Turning this nut by hand locks a swivelling vise to its base. It works on an upright M12 × 1.75 bolt that comes up through the body's foot.

Datum is the nut's seat on the foot: a flat spot 28 mm across with a 13.5 mm hole. The bolt stands 17 mm above the seat when tight; its height varies by a few millimetres as the vise turns. The body's side wall is 30 mm from the bolt's axis, and the foot's top is about level with the seat, so fingers need room above it.

A loose 11 mm rod, sliding through the nut, serves as its handle. 100 N at 110 mm on it gives 11 N·m and about 4 kN in the bolt. Filings and oil fall on it. No tools may be needed, and nothing may come loose and get lost. 2,000 a year.

The handle must be well above the foot while the thread is down at it, so the nut is a tall post: 26 mm across and 56 high. It turns 17 mm clear of the body's wall and sits within the 28 mm seat.

The cross hole is 11.5 mm for the 11 mm rod, 44 mm above the seat, which leaves about 38 mm for fingers under the rod.

The M12 thread is 28 mm deep and the bolt reaches 17 mm, so the nut can't bottom when the bolt rises. The drilled hole ends at 33 mm, about 5 mm below the cross hole, so the thread stays closed at the top against filings.

The top edge is rounded to 5 mm for the hand; the lower one has a 1 mm chamfer. 11SMnPb30 bar turns and taps cleanly, and 4 kN over this thread length is light.

The model, in CadQuery:

```python
"""Lock nut."""

import cadquery as cq

LOCK_THREAD = 12
LOCK_NUT_D, LOCK_NUT_H, LOCK_NUT_R, LOCK_TAP_L, LOCK_BAR_Z, LOCK_BAR_HOLE = 26, 56, 5, 28, 44, 11.5

part = (
    cq.Workplane("XY")
    .circle(LOCK_NUT_D / 2)
    .extrude(LOCK_NUT_H)
    .faces(">Z")
    .edges()
    .fillet(LOCK_NUT_R)
    .faces("<Z")
    .edges()
    .chamfer(1)
)
part = part.cut(cq.Workplane("XY").circle(LOCK_THREAD / 2).extrude(LOCK_TAP_L))
part = part.cut(cq.Workplane("XY").circle(5.1).extrude(LOCK_TAP_L + 5))

bar_hole = (
    cq.Workplane("YZ", origin=(0, 0, LOCK_BAR_Z))
    .circle(LOCK_BAR_HOLE / 2)
    .extrude(LOCK_NUT_D, both=True)
)

result = part.cut(bar_hole)
```
